This cap closes the inner side of a powered hip or knee joint, next to the wearer's leg, and keeps the pivot bearing in place.

Datum: the joint's axis and the flat outer face of the housing's cheek.

- The bearing's outer ring, 33.34 mm in diameter, slides in the cheek and stands 1.05 mm proud of it. It must keep about 0.1 mm of end play, so that screws never load the balls.
- The inner ring turns with the shaft. A washer on it, 25.8 mm in diameter, reaches 4.64 mm above the cheek. Nothing may touch it.
- The cheek has three M3 threads on a 40 mm circle, equally spaced.
- The bearing pushes it away from the cheek with up to 150 N.
- Clothes rub against it: no sharp edges or raised heads, and at most 9 mm high.
- 160 a year.

Everything here is round about one axis, so the cap is turned from 6061-T6 bar and then drilled.

A stepped recess does the work. Its outer step is 33.44 mm wide and about 0.1 mm deeper than the ring stands proud, which gives the end play while the rim lies hard on the cheek. The inner step is 29.5 mm wide and 5.2 mm deep, so it clears the turning washer by 0.56 mm and still overlaps the outer ring.

The rim is 49 mm across and 5.5 mm thick. Three countersunk M3 screws lie flush in it; the 150 N push is only 50 N on each. In the middle a low crown rises to 7 mm, which leaves 1.8 mm of metal over the recess. Its side slopes from 32 to 29 mm, and the rim's outer edge is chamfered, so cloth slides over both.

The part in build123d (millimetres):

```python
"""Pivot cap."""

from math import asin, atan2, ceil, cos, degrees, hypot, radians, sin, tan
from typing import NamedTuple
from build123d import *

HOUSING_HALF = 20
PIVOT_SEAT = 33.34
PIVOT_WIDTH = 7.14
PIVOT_RACE = 6.35
LAND_HALF, PIVOT_FLOAT = 14.3, 0.1
CAP_D = 49
CAP_THICK = 5.5
CAP_CIRCLE = 40
Z = Vector(0, 0, 1)
CLEAR = {3: 3.4, 4: 4.5, 5: 5.5, 6: 6.6, 8: 9}
CUT = Mode.SUBTRACT


def polar(r, angle):
    return r * cos(radians(angle)), r * sin(radians(angle))


RING_PROUD = LAND_HALF + PIVOT_WIDTH - HOUSING_HALF


class Round(NamedTuple):
    """A circle that an outline wraps round, anticlockwise."""

    x: float
    y: float
    r: float


def arc_corners(x, y, r, start, end):
    """An anticlockwise arc as rounded corners."""
    count = ceil((end - start) / 100)
    step = (end - start) / count
    spots = [polar(r / cos(radians(step / 2)), start + (k + 0.5) * step) for k in range(count)]
    return [(x + u, y + v, r) for u, v in spots]


def corners(points):
    def normal(a, b):
        ra, rb = (p.r if isinstance(p, Round) else 0 for p in (a, b))
        return degrees(atan2(b[1] - a[1], b[0] - a[0]) - asin((rb - ra) / hypot(b[0] - a[0], b[1] - a[1]))) - 90

    out = []
    for k, p in enumerate(points):
        if isinstance(p, Round):
            start = normal(points[k - 1], p)
            out += arc_corners(*p, start, start + (normal(p, points[(k + 1) % len(points)]) - start) % 360)
        else:
            out.append((*p, 0)[:3])
    return out


def path(points, closed=True):
    """Lines (a, b) and arcs (a, middle, b) through corners (x, y) or (x, y, radius)."""
    points, turns = corners(points), []
    for k, (x, y, r) in enumerate(points):
        here = Vector(x, y)
        if not r:
            turns.append((here,))
            continue
        back, on = ((Vector(*points[(k + i) % len(points)][:2]) - here).normalized() for i in (-1, 1))
        half = radians(back.get_angle(on)) / 2
        turns.append((here + back * r / tan(half), here + (back + on).normalized() * (r / sin(half) - r), here + on * r / tan(half)))
    pieces = []
    for turn, following in zip(turns, turns[1:] + turns[:closed]):
        if len(turn) == 3:
            pieces.append(turn)
        if (following[0] - turn[-1]).length > 1e-6:
            pieces.append((turn[-1], following[0]))
    return pieces


def sketch(plane, pieces):
    with BuildSketch(plane) as face:
        with BuildLine():
            for piece in pieces:
                Line(*piece) if len(piece) == 2 else ThreePointArc(*piece)
        make_face()
    return face.sketch


def spin(outer, inner=(), plane=Plane.XY, mode=Mode.ADD):
    """Revolves about z; outer and inner are (diameter, z) or (diameter, z, radius), both with z rising."""
    inner = list(inner) or [(0, outer[0][1]), (0, outer[-1][1])]
    section = Plane(plane.origin, plane.x_dir, -plane.y_dir)
    revolve(sketch(section, path([(d / 2, *rest) for d, *rest in [*outer, *inner[::-1]]])), Axis(plane.origin, plane.z_dir), mode=mode)


class Bore(NamedTuple):
    at: Vector
    along: Vector
    d: float
    depth: float
    kind: str = "drill"  # or tap, ream, bore
    blind: bool = False
    sink: float = 0  # the mouth's diameter, at 90 degrees
    seat: tuple = (0, 0)  # counterbore: diameter, depth
    pitch: float = 0

    @property
    def core(self):
        """Diameter and depth of the drilled hole."""
        d = {"drill": self.d, "tap": self.d - self.pitch + 0.01, "ream": self.d - (0.2 if self.d < 13 else 0.5), "bore": self.d - 0.5}[self.kind]
        return round(d, 1), self.depth + (3 * self.pitch + (self.kind == "ream")) * self.blind


def countersunk(m, at, along, depth):
    return Bore(Vector(at), along, CLEAR[m], depth, sink=2.24 * m + 0.2)  # ISO 10642


def holes(bores):
    """Cuts holes in the part that is being built."""
    tools = []
    for b in bores:
        mouth = [(b.sink, -0.5), (b.sink, 0), (b.d, (b.sink - b.d) / 2)] if b.sink else [(b.d, -0.5)]
        if b.seat[0]:
            mouth = [(b.seat[0], -0.5), b.seat, (b.d, b.seat[1])]
        core, deep = b.core
        point = [(core, b.depth), (core, deep), (0, deep + 0.3 * core)] if b.blind and b.kind != "bore" else []
        with BuildPart(mode=Mode.PRIVATE) as tool:
            spin([*mouth, (b.d, b.depth), *point], plane=Plane(b.at, z_dir=b.along))
        tools.append(tool.part)
    if tools:
        add(tools, mode=CUT)


def finish(piece, bores=(), **features):
    """Drills a piece, and keeps its features with it as data."""
    features.setdefault("blank", piece.part)
    holes(bores)
    part = piece.part
    vars(part).update(features, bores=list(bores))
    return part


CAP_SCREWS = [countersunk(3, (*polar(CAP_CIRCLE / 2, a), CAP_THICK), -Z, CAP_THICK) for a in (0, 120, 240)]


def pivot_cap(centre):
    """Keeps the bearing's outer ring in the cheek, with end play, so that no screw loads the balls."""
    proud = round(RING_PROUD - (PIVOT_WIDTH - PIVOT_RACE) / 2 + PIVOT_FLOAT, 2)
    outer = [(CAP_D - 0.6, 0), (CAP_D, 0.3), (CAP_D, CAP_THICK - 0.6), (CAP_D - 1.2, CAP_THICK), (32, CAP_THICK), (29, CAP_THICK + 1.5)]
    inner = [(PIVOT_SEAT + 0.7, 0), (PIVOT_SEAT + 0.1, 0.3), (PIVOT_SEAT + 0.1, proud), (29.5, proud), (29.5, 5.2), (centre, 5.2), (centre, CAP_THICK + 1.5)]
    with BuildPart() as piece:
        spin(outer, inner)
        return finish(piece, CAP_SCREWS, outer=outer, inner=inner)


result = pivot_cap(0)
```
